Three of these slide radially in a pneumatic gripper, 4,500 a year, each carrying a user's finger loaded with 98 N at 40.5 mm above the slot floor, the datum for heights here. The coated aluminium T-slot is 14 H9 × 6 H9 mm with an 8.3 mm neck, its body ends at height 10.5, and a cover lies at height 9 inside radius 7.5; the finger's foot needs a seat from radius 8 to 28 when closed, 8 mm wide and 13.5 high, with a 2 mm key and two M4 screws 11 mm apart. A greased cam rises 5 mm to push the jaw out (161 N axially) and falls to pull it in (145 N), through two 2.6 mm lips on a ramp 40° from the axis, through radius 10 at height 3.5 when closed, with a 4.3 mm gap between them and a space 8.5 wide and 2.6 deep behind.

The jaw slides on aluminium and rubs on a steel cam under load, so it is C45, milled from flat bar, hardened, and ground on the flange and in the wedge grooves.

The flange is 13.965 × 5.965 mm, for a close sliding fit in the slot. This is the smallest of three flange sizes, one to each third of the slot's tolerance; matched to its body, a jaw has 0.03 to 0.055 mm of play. The inner end is cut to the cam's 40° slope as a T-head. Its shoulder takes the push, and hooks 8 mm wide on a 4 mm web take the pull. The groove between them is 2.66 mm, which gives the lips 0.06 of play.

The hooks are 2.3 mm thick. The pull normal to the ramp is 145/sin 40° = 226 N. Half of it on each hook, about 1.1 mm from the web and over 4 mm of length, bends the hook with some 35 MPa.

The nose is 8.6 mm high and passes under the cover. Chamfered hook ends, with the web standing out beyond them, help the jaw into the cam.

The part in build123d (millimetres):

```python
"""Jaw. z = 0 is its underside, on the slot floor; x = 0 is the inner end of its finger seat, at radius 8 when closed.

SLOT_Z and FLOOR_Z, the cam's underside when closed, are heights above the gripper's rear face.
"""

import math
from build123d import *

M4 = (4, 0.7, 3.3)
DRILL_POINT = 140
BREAK, MOUTH = 0.3, 0.2  # broken edges; countersink at a thread's mouth
SLIDE_PLAY = 0.035  # least play of a jaw's flange, which is ground within 0.005
SLOT_Z = 30.5
SLOT_W = 14
SLOT_H = 6
NECK_ROOT = 0.5  # radius at the root of a jaw's neck, and the chamfer on the slot that clears it
FLOOR_Z = 29
CAM_H = 5
RAMP_ANGLE, RAMP_R = 40, 10  # from the axis; radius at the top of the cam
LIP_T = 2.6
WEDGE_PLAY = 0.06  # of a lip in its groove in the jaw
JAW_R, JAW_L, JAW_W, JAW_H = 8, 20, 8, 13.5  # the finger seat is 8 h9
FLANGE_W, FLANGE_H = SLOT_W - SLIDE_PLAY, SLOT_H - SLIDE_PLAY
KEY_W, KEY_DEPTH = 2, 2  # 2 H9 cross groove for the finger's key
FINGER_PITCH = 11
FINGER_THREAD, FINGER_DRILL = 8, 9.5  # 2 x M4
NOSE_L, NOSE_H, WEB_W, HOOK_T = 5.3, 8.6, 4, 2.3  # nose with its T-head
HOOK_GROOVE = LIP_T + WEDGE_PLAY  # between shoulder and hooks, ground on both flanks
HOOK_END, HOOK_LEAD, WEB_STEP = 7, 0.8, 0.3  # the hooks end short of the web, in lead-in chamfers
UPWARD = (Align.CENTER, Align.CENTER, Align.MIN)
DOWNWARD = (Align.CENTER, Align.CENTER, Align.MAX)


def polar(radius, angle, z=None):
    x, y = radius * math.cos(math.radians(angle)), radius * math.sin(math.radians(angle))
    return (x, y) if z is None else (x, y, z)


def point_length(d):
    """Length of a drill's point."""
    return d / 2 / math.tan(math.radians(DRILL_POINT / 2))


def half_section(*points):
    """A section to revolve about z, from (radius, z) corners."""
    with BuildSketch(Plane.XZ) as section:
        with BuildLine():
            Polyline(*points, close=True)
        make_face()
    return section.sketch


def tapped_hole(thread, thread_depth, drill_depth):
    """The room of a blind, countersunk, tapped hole that goes down from z = 0."""
    major, core = thread[0] / 2, thread[2] / 2
    with BuildPart() as hole:
        revolve(half_section((0, 0), (major + MOUTH, 0), (major, -MOUTH), (major, -thread_depth), (core, -thread_depth),
                             (core, -drill_depth), (0, -drill_depth - point_length(2 * core))), Axis.Z)
    return hole.part


def ramp_plane(radius, z, angle=0):
    """The plane of a ramp through (radius, z); its normal points outward and up, its x down the slope."""
    slope = math.radians(RAMP_ANGLE)
    return Plane(polar(radius, angle, z), x_dir=polar(math.sin(slope), angle, -math.cos(slope)), z_dir=polar(math.cos(slope), angle, math.sin(slope)))


def shoulder_plane():
    """The sloping face from which a jaw's T-head stands out, in the jaw's coordinates."""
    return ramp_plane(RAMP_R - JAW_R, FLOOR_Z + CAM_H - SLOT_Z).offset(WEDGE_PLAY / 2)


shoulder, span = shoulder_plane(), 2 * JAW_L
with BuildPart() as jaw:
    # Flange, and the neck with its finger seat
    with Locations(((JAW_L - NOSE_L) / 2, 0)):
        Box(JAW_L + NOSE_L, FLANGE_W, FLANGE_H, align=UPWARD)
        chamfer(jaw.edges().group_by(Axis.Z)[0] + jaw.edges().filter_by(Axis.X).group_by(Axis.Z)[-1], BREAK)
    with Locations(((JAW_L - NOSE_L) / 2, 0, FLANGE_H)):
        Box(JAW_L + NOSE_L, JAW_W, NOSE_H - FLANGE_H, align=UPWARD)
    fillet([e for e in jaw.edges().filter_by(Axis.X).filter_by_position(Axis.Z, FLANGE_H, FLANGE_H) if abs(e.center().Y) < JAW_W / 2 + BREAK], NECK_ROOT)
    with Locations((JAW_L / 2, 0, NOSE_H)):
        Box(JAW_L, JAW_W, JAW_H - NOSE_H, align=UPWARD)
    chamfer(jaw.edges().group_by(Axis.Z)[-1], BREAK)
    # Key groove and finger threads
    with Locations((JAW_L / 2, 0, JAW_H)):
        Box(KEY_W, FLANGE_W, KEY_DEPTH, align=DOWNWARD, mode=Mode.SUBTRACT)
        with GridLocations(FINGER_PITCH, 0, 2, 1):
            add(tapped_hole(M4, FINGER_THREAD, FINGER_DRILL), mode=Mode.SUBTRACT)
    # Sloping T-head: the cam's lips push on the shoulder and pull on the hooks
    with BuildSketch(Plane(shoulder.origin, x_dir=(0, 1, 0), z_dir=-shoulder.x_dir)):
        Rectangle(span, span, align=(Align.CENTER, Align.MIN))
        Rectangle(WEB_W, HOOK_GROOVE, align=(Align.CENTER, Align.MIN), mode=Mode.SUBTRACT)
        with Locations((0, HOOK_GROOVE)):
            Rectangle(JAW_W, HOOK_T, align=(Align.CENTER, Align.MIN), mode=Mode.SUBTRACT)
        # Lead-in for the flange
        with Locations((-FLANGE_W / 2, 0), (FLANGE_W / 2, 0)):
            RegularPolygon(BREAK, 4)
    extrude(amount=span, both=True, mode=Mode.SUBTRACT)
    # Chamfered ends of the hooks; the web stands out beyond them as a pilot
    with BuildSketch(shoulder.offset(WEB_STEP - HOOK_GROOVE)):
        with Locations((HOOK_LEAD - HOOK_END, 0)):
            Rectangle(span, span, align=(Align.MAX, Align.CENTER))
            Trapezoid(JAW_W, HOOK_LEAD, 45, rotation=90, align=(Align.CENTER, Align.MIN), mode=Mode.SUBTRACT)
    extrude(amount=-span, mode=Mode.SUBTRACT)

result = jaw.part
```
